- Holds a gauge cartridge beside a robot's tool flange. The gauge feels for a notch in the flange's rim and gives the axis its zero.
- Mounting pad on the wrist: flat, upright, 46 × 28 mm, 11 mm outside the flange's rim. It has two M6 threads side by side, 24 mm apart.
- The notch is 61 mm straight below the middle of those threads.
- Cartridge: M8 thread, 20 mm hexagon. Its feeler reaches 18 mm from the seat and must stay 1 mm off the rim at rest.
- No working load, but it may be knocked.
- If it has to come off, it should go back to the same place: 0.1 mm at the rim is 0.06° at the tool.
- 400 robots a year, one each.

The feeler sets the thickness. The cartridge's seat belongs 18 + 1 = 19 mm from the rim and the pad is at 11 mm, so a flat plate of 8 mm puts it right with no step or spacer. Eight millimetres also gives the M8 thread six full turns and stands up to a knock.

I laser-cut it from S235, then drill and tap it in a jig so that the 61 mm comes out the same every time. It is zinc plated.

The two M6 holes are countersunk. Sunk heads centre the plate better than plain holes would, but not well enough to bring the zero back. An M6 screw can have 0.1 mm of play in its thread. On the screws alone, with one 0.05 mm high and the other 0.05 mm low, the cartridge would swing 0.1 × 61 / 24 = 0.25 mm aside, which is 0.15° at the tool. So two 4 × 16 mm dowels bring the plate back. They sit midway between the screws, 7 mm above and 7 mm below their line, in holes reamed through the plate and 8 mm into the pad with the screws tight. The dowels are then glued into the pad, so that they can't work loose and only the plate's holes have any play. With m6 dowels in H7 holes that is at most 0.008 mm, and the cartridge comes back within 0.008 × 61 / 14 = 0.035 mm either way. The wrist's designer is asked to allow for the two holes in the pad, drilled 10 mm deep and reamed to 8 mm.

At the pad the plate is 46 mm wide, like the pad itself. It narrows to 30 mm at the cartridge's middle and toward 26 mm at its rounded end, which leaves it wider than the hexagon's 23 mm across corners.

The part in FreeCAD (millimetres):

```python
"""Gauge holder, from the middle between its screws on the pad's face: y runs down to the cartridge, z out from the pad."""

import FreeCAD as App
import Part
from FreeCAD import Vector

WRIST_DOWN = 300
CLEAR = 6.6
MOUTH = 13.5
HOLDER_T, A4_NOTCH_Z = 8, 17
HOLDER_L = WRIST_DOWN - 222 - A4_NOTCH_Z


def gauge_holder_flat():
    corners = [(-23, -12), (23, -12), (23, 14), (13, HOLDER_L + 13), (-13, HOLDER_L + 13), (-23, 14)]
    return Part.Face(Part.makePolygon([Vector(x, y, 0) for x, y in corners + corners[:1]]))


def hole(d, x, y):
    return Part.makeCylinder(d / 2, HOLDER_T + 2, Vector(x, y, -1))


holder = gauge_holder_flat().extrude(Vector(0, 0, HOLDER_T))

# upright corner edges, by their y
for y, radius in [(-12, 4), (14, 10), (HOLDER_L + 13, 8)]:
    edges = [e for e in holder.Edges
             if abs(e.CenterOfMass.z - HOLDER_T / 2) < 1e-4 and abs(e.CenterOfMass.y - y) < 1e-4]
    holder = holder.makeFillet(radius, edges)

cuts = []

# screw holes
sink = (MOUTH - CLEAR) / 2
for x in (-12, 12):
    cuts.append(hole(CLEAR, x, 0))
    cuts.append(Part.makeCone(CLEAR / 2, MOUTH / 2, sink, Vector(x, 0, HOLDER_T - sink)))

# gauge cartridge, tapped M8
cuts.append(hole(8, 0, HOLDER_L))

# dowel holes
for y in (-7, 7):
    cuts.append(hole(4, 0, y))  # reamed together with the pad, with the screws tight

for tool in cuts:
    holder = holder.cut(tool)

result = holder.removeSplitter()
Part.show(result)
```
